When a pump empties the flat airbag in a robot's finger, the two films would close over the outlet and trap air further along; this part must keep a way open until the last air is out. The bag's inside is 174.9 mm long and 27.4 mm wide with round ends, and its outlet is a 1.6 mm bore in an M5 stud, 70 mm from the middle, whose end comes down on this part through a nut 8 mm across flats. Transfer tape holds this part to the film opposite the outlet. The suction is 20 kPa, the finger curls round rails down to 55 mm diameter many times, and twenty are needed a year.

Air has to travel along the part while the films press on it, so it is a strip of open mesh, 0.5 mm thick. Mesh lets air pass between its threads and bends with the finger. The laser cuts it and seals its edge, so no loose threads get into the outlet.

At 160 mm it runs nearly the whole length of the bag and stops about 7 mm short of each end. A width of 10 mm leaves film free on both sides.

The stud's end sits right on the mesh and could block its own bore. A slot 14 x 2.4 mm lies under it, wider than the 1.6 mm bore. The nut measures 9.2 mm over its corners, so the slot comes out more than 2 mm beyond it at both ends, and air reaches the bore from there. Beside the slot 3.8 mm of mesh remains on each side.

CAD program (CadQuery, mm):

```python
"""Finger breather."""

import cadquery as cq

BREATHER_L, BREATHER_W, BREATHER_T = 160, 10, 0.5  # open mesh inside the bladder: it keeps a way to the connector until the last air is out
BREATHER_SLOT = (14, 2.4)  # under the connector's bore, and out past its nut
FINGER_PORT_X = 70

breather = (
    cq.Workplane("XY")
    .slot2D(BREATHER_L, BREATHER_W)
    .extrude(BREATHER_T)
    .cut(
        cq.Workplane("XY")
        .center(FINGER_PORT_X, 0)
        .slot2D(*BREATHER_SLOT)
        .extrude(BREATHER_T)
    )
)

result = breather
```
